Poultry shears are also to lift crown caps, 32 mm across and 6 mm high, with the closed shears as the lever. This part does the lifting; allow 150 N under the cap's rim. It is held in the end of a moulded plastic finger loop, whose bar is 10 to 13 mm thick, centred on z = 0. With the shears' pivot as origin and y toward the tips, the loop's end curves from (10, -121) through (-13, -147) to (-31, -136). A steel tang inside the same bar ends at y = -112 and must not be touched. The whole tool may reach y = -185 at most. It is washed in a dishwasher, and 200,000 are needed a year.

A flat piece does this job, so I blank it from 1.9 mm stainless 420 sheet, harden it and tumble the edges smooth.

Two prongs form a mouth 7.2 mm wide, which passes over the 6 mm cap. The upper prong is about 14 mm long and bears on the cap's top; the lower one is shorter, about 8.6 mm, and goes under the rim. At its root the lower prong is 4.3 mm deep, so 150 N at its tip gives 150 x 8.6/(1.9 x 4.3²/6), about 220 MPa. The mouth's inner corners have a 3.7 mm radius.

The root follows the loop's curve and runs up its bar to about y = -115, which leaves some 3 mm to the tang. Plastic flows through three 2.4 mm holes in it and locks it against being pulled out.

The model, in CadQuery:

```python
"""Hook."""

import math
import cadquery as cq

HOOK_T = 1.9
HOOK_PRONGS = [(-33.7, -151.2, 1.3), (-31.2, -152.1, 2), (-20.3, -146.8, 3.7), (-16.6, -154.3, 3.7), (-24.8, -157, 1), (-23.4, -159.9, 1.2), (-7.2, -157, 22)]
HOOK_ROOT = [(8.4, -116, 2), (-1.8, -114, 2), (-2.8, -134.5, 10), (-13, -142.5, 9), (-26, -134.6, 1)]
HOOK_HOLE, HOOK_KEYS = 2.4, [(2.8, -120), (-6.3, -142.2), (-21, -142.4)]


def rounded(corners):
    """The closed line through corners (x, y, radius)."""
    points = [cq.Vector(x, y) for x, y, _ in corners]
    line = cq.Workplane("XY")
    for i, (_, _, radius) in enumerate(corners):
        corner = points[i]
        back = (points[i - 1] - corner).normalized()
        ahead = (points[(i + 1) % len(points)] - corner).normalized()
        half = back.getAngle(ahead) / 2
        setback = radius / math.tan(half)
        start = corner + back * setback
        middle = corner + (back + ahead).normalized() * (radius / math.sin(half) - radius)
        end = corner + ahead * setback
        line = line.moveTo(start.x, start.y) if i == 0 else line.lineTo(start.x, start.y)
        line = line.threePointArc((middle.x, middle.y), (end.x, end.y))
    return line.close()


def make_hook():
    return (
        rounded(HOOK_PRONGS + HOOK_ROOT)
        .pushPoints(HOOK_KEYS)
        .circle(HOOK_HOLE / 2)
        .extrude(HOOK_T / 2, both=True)
    )


result = make_hook()
```
